- Closes the dust bin of a toy vacuum and holds its filter in the air stream.
- Datum: the bin's centre line (x 0) and its top face (z 0); y runs aft from the robot's axle.
- Seat in the bin: 57.4 wide, from y 5.6 to 42.7, 1.4 deep. The rear rim, at y 44, has a notch from x 10.7 to 22.3.
- Fan inlet above: 16 across, centred on y 26, in a plate 0.2 above the bin.
- Filter: a foam disc 21 across and 1.5 thick, under the inlet, changed by hand.
- The snorkel in the bin ends at z -5.6.
- Air: 0.7 L/s upward. No finger-sized opening toward the fan.
- A child lifts the lid off to empty the bin, without tools. In the robot, the plate above keeps it down.
- 60,000 a year.

The fan's plate already keeps the lid from rising, so it needs no catch and simply lies in its seat. It is a flat plate 57.1 × 36.8 mm and 1.4 mm thick, flush with the rim and with 0.15 mm of play all round. ABS stays flat at that thickness.

A tab 11 mm wide passes through the notch and stands 4 mm past the rim, enough for a fingernail. It also shows which way round the lid goes.

Under the fan's inlet a ring hangs down 1.6 mm. Its bore is 20.4 mm, so the 21 mm foam stays in by its own squeeze and comes out with a finger. The ring ends 2.6 mm above the snorkel.

Above the foam are five slots, 2.1 mm wide with 1.1 mm bars. They keep the foam from being drawn in, and fingers from the impeller while the bin is in the robot. They don't once it is out: the lid goes with the bin, and the fan's inlet stands open, 16 mm across, so a child's finger reaches an impeller that may still be running. No lid can bar it there, so the fan housing's designer is asked for the same five slots through the plate, in place of its open hole: 2.1 mm wide, 3.2 mm from middle to middle, and 15.4, 14.1 and 9 mm long from the centre outward. They stand in line with the lid's, so the air goes straight through both. Each set has an area of about 124 mm², so 0.7 L/s passes at under 6 m/s. Everything draws straight up and down.

The model, in build123d:

```python
"""Bin lid. Lies loose in the bin's rim and lifts off by its tab. Here z = 0 is the table, and the bin's top face lies at z 15.2."""

from math import radians, sqrt, tan
from build123d import *

ADD = Mode.ADD
CUT = Mode.SUBTRACT
DRAFT = 0.6
FAN_Y = 26
INLET_D = 16
BIN_X = 30
BIN_Y = (4.3, 44)
BIN_Z = (3.2, 15.2)
FILTER_D = 21
LID_TAB = (11, 22)


def at_x(x):
    return Plane.YZ.offset(x)


def at_y(y):
    return Plane.XZ.offset(-y)


def at_z(z):
    return Plane.XY.offset(z)


def drafted(face, way, draft):
    prism = Solid.extrude(face, way)
    if not draft:
        return prism
    along = way.normalized()
    walls = [f for f in prism.faces() if abs(f.normal_at().dot(along)) < 0.5]
    return prism.draft(walls, Plane(face.center(), z_dir=along), draft)


def pad(outline, to, draft=DRAFT, mode=ADD):
    """Extrudes a sketch from its plane to the coordinate `to`, narrowing by the mould's draft."""
    root = outline.workplanes[0]
    axis = Vector(*map(abs, root.z_dir))
    add([drafted(face, axis * (to - root.origin.dot(axis)), draft) for face in outline.sketch.faces()], mode=mode)


def block(x, y, z, pull="z", r=0, draft=DRAFT, mode=ADD):
    """A rib, lug or pocket between two x, y and z. Along the pull, the first is its root and the second its tip."""
    plane, u, v, (root, tip) = {"x": (at_x, y, z, x), "y": (at_y, x, z, y), "z": (at_z, x, y, z)}[pull]
    with BuildSketch(plane(root)) as outline:
        with Locations((sum(u) / 2, sum(v) / 2)):
            Rectangle(abs(u[1] - u[0]), abs(v[1] - v[0]))
        if r:
            fillet(outline.vertices(), r)
    pad(outline, tip, draft, mode)


def peg(root, axis, to, d, draft=DRAFT, lead=0, mode=ADD):
    """A round boss, peg or pocket of diameter d at its root, to the coordinate `to` along an axis; lead chamfers its tip."""
    length = to - root["xyz".index(axis)]
    way = Vector(*(length * (axis == name) for name in "xyz"))
    tip = d / 2 - abs(length) * tan(radians(draft))
    pin = Solid.make_cone(d / 2, tip, abs(length), Plane(root, z_dir=way)) if draft else Solid.make_cylinder(tip, abs(length), Plane(root, z_dir=way))
    add(pin.chamfer(lead, None, pin.edges().sort_by(Axis(root, way))[-1:]) if lead else pin, mode=mode)


def hole(mouth, axis, to, d):
    peg(mouth, axis, to, d, draft=0, mode=CUT)


def about(middle, half):
    return middle - half, middle + half


(front, rear), top, inset = BIN_Y, BIN_Z[1], 1.45
with BuildPart() as lid:
    block(about(0, BIN_X - inset), (front + inset, rear - inset), (top, top - 1.4), r=1.7, draft=0)
    block(LID_TAB, (rear - 4, rear + 4), (top, top - 1.4), r=1.5, draft=0)
    peg((0, FAN_Y, top - 1.4), "z", top - 3, FILTER_D + 1.8)
    hole((0, FAN_Y, top - 3), "z", top - 1.4, FILTER_D - 0.6)
    with BuildSketch(at_z(top)) as grille:
        for k in range(-2, 3):
            with Locations((3.2 * k, FAN_Y)):
                SlotOverall(2 * sqrt((INLET_D / 2) ** 2 - (3.2 * k) ** 2) - 0.6, 2.1, rotation=90)
    pad(grille, top - 1.4, 0, CUT)

result = lid.part
```
